Needed: 40 a year of a removable panel that shuts one rear bay of a furnace cabinet and lets in cooling air, about 80 m³/h, while keeping fingers out. The bay is an opening 380 mm wide and 388 mm high in a frame of square tube, and the panel sits flush with the frame's face. In each corner a steel tab, its face 1.5 mm behind the frame's, reaches 42 mm along both edges and has a tapped M5 hole 15 mm in from each. The panel must come off only with a tool and be earthed through its fixings.

Flush on tabs that lie 1.5 mm back means a 1.5 mm sheet. DC01 folds cleanly, and laser cutting and folding need no tool of their own. The face is 377 × 385 mm, which leaves a 1.5 mm gap all round.

So thin a sheet would drum and bow, so each edge is folded back 14 mm. The folds stop 4.5 mm short of the corner tabs. Four 6 mm holes give the M5 screws play for the frame's welding error. Their seats are masked from the powder, so that toothed washers can earth the panel.

Air enters by 60 slots of 60 × 4 mm in four columns, 142 cm² in all. At 80 m³/h that is 0.0222 / 0.0142 = 1.6 m/s, a low speed for a small fan to draw. A 4 mm slot stops a finger.

The part in CadQuery (millimetres):

```python
"""Vent panel."""

import cadquery as cq

SIDES = (-1, 1)
ABOVE = (0, 0, 1)
SKIN = 1.5
PLATE = 2
CLEAR = {3: 3.4, 4: 4.5, 5: 5.5, 6: 6.6, 8: 9}
CABINET_L = 1660
FRAME_Z, DECK_Z = 90, 550
BOX = 35
POST_X = (CABINET_L - BOX) / 2
MULLION_X = 397.5
FRAME_TOP = DECK_Z - PLATE
OPENING_LOW, OPENING_TOP = FRAME_Z + BOX, FRAME_TOP - BOX
OPENING_H = OPENING_TOP - OPENING_LOW
SIDE_OPENING = POST_X - MULLION_X - BOX
PANEL_GAP, PANEL_FOLD = 1.5, 14
TAB = 42
TAB_SCREW = 15
TAB_PLAY = 3
VENT_SLOT, VENT_PITCH = (60, 4), (75, 12)  # each air slot's length and width, and the slots' pitch across and up
SIDE_VENTS = (4, 15)


def fold(sheet, edge, outward, length, depth, t=SKIN):
    """Folds a flange down from an edge of the sheet whose top is z = 0, with a relief at each end."""
    plane = cq.Plane(origin=edge, xDir=outward, normal=cq.Vector(outward).cross(cq.Vector(ABOVE)))
    relief = cq.Workplane(plane).box(5 * t, 4 * t, length + 2 * t)
    flange = (
        cq.Workplane(plane)
        .moveTo(0, -depth)
        .lineTo(0, -2 * t)
        .tangentArcPoint((-2 * t, 0), relative=False)
        .lineTo(-2.5 * t, 0)
        .lineTo(-2.5 * t, -t)
        .lineTo(-2 * t, -t)
        .tangentArcPoint((-t, -2 * t), relative=False)
        .lineTo(-t, -depth)
        .close()
        .extrude(length / 2, both=True)
    )
    return sheet.cut(relief).union(flange)


def panel(opening):
    """A flush panel, its face on z = 0; the folds stop short of the corner tabs."""
    wide, high = opening - 2 * PANEL_GAP, OPENING_H - 2 * PANEL_GAP
    sheet = cq.Workplane("XY").rect(wide, high).extrude(-SKIN).edges("|Z").fillet(2)
    for side in SIDES:
        sheet = fold(sheet, (side * wide / 2, 0, 0), (side, 0, 0), high - 2 * (TAB + TAB_PLAY), PANEL_FOLD)
        sheet = fold(sheet, (0, side * high / 2, 0), (0, side, 0), wide - 2 * (TAB + TAB_PLAY), PANEL_FOLD)
    holes = (
        cq.Workplane("XY")
        .rarray(opening - 2 * TAB_SCREW, OPENING_H - 2 * TAB_SCREW, 2, 2)
        .circle((CLEAR[5] + 0.5) / 2)
        .extrude(SKIN, both=True)
    )
    return sheet.cut(holes)


air_slots = cq.Workplane("XY").rarray(*VENT_PITCH, *SIDE_VENTS).slot2D(*VENT_SLOT).extrude(-SKIN)

result = panel(SIDE_OPENING).cut(air_slots)
```
